A hydraulic cylinder steers each front wheel through a lever on top of the steering column. That lever is your part.

- Column: a flat steel face 140 mm across, with a 70 mm bore and six M12 threads on a 104 mm circle. There is solid metal between the threads.
- Cylinder pin: 30 mm, at 150 mm from the steering axis.
- The cylinder pushes with up to 41 kN, also when the wheel is jammed against a stone. The lever must not slip on the column.
- In some positions the 28 mm piston rod sweeps over the lever, 5 mm above its top face.
- A sensor magnet on an M8 stud stands exactly on the axis.

It works inside the chassis, in dust and some water. We need 100 a year.

At full leverage the cylinder gives 41 kN × 0.15 m = 6.2 kNm. I don't trust screw friction with that on a jammed wheel, so three hardened 16 mm dowels carry the torque: 40 kN each. They also take the 41 kN thrust itself, 14 kN each, and together that makes up to 49 kN on the worst dowel, or about 243 MPa in shear. Hardened steel bears that. The six M12 screws only clamp.

The screws are countersunk, because the rod passes 5 mm above and would strike any raised head. Dowels sit midway between screws on the same circle.

The arm is laser-cut from 25 mm S355. Its outline runs straight from a 70 mm radius at the column to 32 mm at the pin. Through the two dowel holes nearest the pin it is 131 mm wide and bends at about 110 MPa. The narrow end is loaded harder: the rod pushes 32 mm above the middle of the plate, and so twists it with 1.3 kNm. At 30 mm from the pin's centre, where the arm is 82 mm wide, twist and thrust add up to 124 MPa in shear, which counts like 215 MPa in tension. S355 of this thickness yields at 345 MPa, so the arm holds.

Three close dowels would not match holes made in two separate jigs. Arm and column are therefore screwed together and reamed as one, and stay a marked pair. The price is that a spare arm has to be reamed to its column. The M8 thread on the axis takes the magnet.

The part in CadQuery (millimetres):

```python
"""Steering arm. Countersunk, so that the rod can pass over it. Three dowels carry the torque, and the magnet screws into its middle"""

import math
import cadquery as cq

CLEAR = {3: 3.4, 5: 5.5, 6: 6.6, 8: 9, 10: 11, 12: 13.5, 16: 17.5, 20: 22}  # clearance holes, ISO 273
THICK = 25
STUB_D = 140
STUB_PCD = 104
STUB_SCREWS = 6
ARM_DOWEL_D, ARM_DOWELS = 16, 3
STEER_ARM = 150
EYE_D = 30
WASHER_D = 64


def polar(r, angle, centre=(0, 0)):
    return centre[0] + r * math.cos(math.radians(angle)), centre[1] + r * math.sin(math.radians(angle))


def ring_of(pcd, count, start=0):
    return [polar(pcd / 2, start + 360 * k / count) for k in range(count)]


eye = (STEER_ARM, 0)
normal = math.degrees(math.acos((STUB_D - WASHER_D) / 2 / STEER_ARM))  # direction of the straight flank's normal

arm = (
    cq.Workplane("XY")
    .moveTo(*polar(STUB_D / 2, -normal))
    .lineTo(*polar(WASHER_D / 2, -normal, eye))
    .threePointArc((STEER_ARM + WASHER_D / 2, 0), polar(WASHER_D / 2, normal, eye))
    .lineTo(*polar(STUB_D / 2, normal))
    .threePointArc((-STUB_D / 2, 0), polar(STUB_D / 2, -normal))
    .close()
    .extrude(-THICK)
    .pushPoints([eye])
    .hole(EYE_D)
    .pushPoints(ring_of(STUB_PCD, ARM_DOWELS, 60))
    .hole(ARM_DOWEL_D)
    .pushPoints([(0, 0)])
    .hole(8)
    .pushPoints(ring_of(STUB_PCD, STUB_SCREWS, 30))
    .cskHole(CLEAR[12], 27, 90)
)

result = arm
```
